The engine and generator set of our vineyard carrier stands on four rubber mounts between two upright steel frame plates. Please design the support under one mount; we need 80 a year.

Take the frame plate's inner face and the mount's seat as zero. The mount is a 75 mm disc centred 60 mm from the plate. Its M12 stud reaches 37 mm below the seat and takes a nut, which must be reachable with a socket from below. The frame's floor lies 135 mm under the seat. The plate itself is 10 mm thick, weldable, and free of holes here.

A mount carries 900 N at rest. Allow three times that for ruts. Expect oil, dust and vibration.

An angle folded from 8 mm S355 does this with one bend and one hole, and needs no tooling. The upright leg is 90 mm long and is welded to the frame plate below the seat, clear of the floor. The level leg is 100 mm long, so the 75 mm disc is carried out to its far edge. Both are 100 mm wide.

The load case is 3 × 900 = 2,700 N. Its lever to the middle of the upright leg is 56 mm, so the section sees 2,700 × 56 / (100 × 8² / 6) = 142 MPa, well under S355's yield. In 6 mm plate it would be over 250 MPa, too much for a part that shakes all day.

The stud's hole is 13.5 mm, which leaves room to line up four mounts. No gusset stands under the seat, so a socket reaches the nut. The inner bend radius is 15 mm.

The part in build123d (millimetres):

```python
"""Engine bracket. y points up: the mount's seat is y = 0, and the frame plate's inner face is x = 0."""

import math
from build123d import *

FRAME_Y, FRAME_T = 290, 10  # the frame plates' outer face, from the carrier's middle, and their thickness
BAY_Y = FRAME_Y - FRAME_T
CLEAR = {4: 4.5, 5: 5.5, 6: 6.6, 8: 9, 10: 11, 12: 13.5, 16: 17.5, 20: 22}


def outline(points):
    """The face inside points (u, v) or (u, v, corner radius)."""
    spots = [Vector(*p[:2]) for p in points]
    corners = []
    for k, point in enumerate(points):
        here = spots[k]
        back, on = (spots[k - 1] - here).normalized(), (spots[(k + 1) % len(spots)] - here).normalized()
        if len(point) > 2 and point[2]:
            half = math.radians(back.get_angle(on)) / 2
            leg, rise = point[2] / math.tan(half), point[2] / math.sin(half) - point[2]
            corners.append([here + back * leg, here + (back + on).normalized() * rise, here + on * leg])
        else:
            corners.append([here])
    edges = []
    for corner, following in zip(corners, corners[1:] + corners[:1]):
        if len(corner) == 3:
            edges.append(Edge.make_three_point_arc(*corner))
        if (following[0] - corner[-1]).length > 1e-5:
            edges.append(Edge.make_line(corner[-1], following[0]))
    face = Face(Wire(edges))
    return face if face.normal_at().Z > 0 else -face


def folded(points, thickness, radius):
    """Section of a bent sheet: one face runs through the points, the metal lies to their left, radius is the inner one."""
    spots = [Vector(*p) for p in points]
    ways = [(b - a).normalized() for a, b in zip(spots, spots[1:])]
    near, far = [], []
    for k, here in enumerate(spots):
        before, after = ways[max(k - 1, 0)], ways[min(k, len(ways) - 1)]
        middle = (before + after).normalized()
        other = here + Vector(-middle.Y, middle.X) * (thickness / middle.dot(after))
        turn = before.cross(after).Z
        near.append((here.X, here.Y, turn and radius + thickness * (turn > 0)))
        far.append((other.X, other.Y, turn and radius + thickness * (turn < 0)))
    return outline(near + far[::-1])


ENGINE_FEET_Y = 220
BRACKET_T = 8

with BuildPart() as bracket:
    extrude(folded([(0, -90), (0, 0), (-100, 0)], BRACKET_T, 15), 50, both=True)
    with Locations(Plane.XZ), Locations((ENGINE_FEET_Y - BAY_Y, 0)):
        Hole(CLEAR[12] / 2, BRACKET_T + 1)

result = bracket.part
```
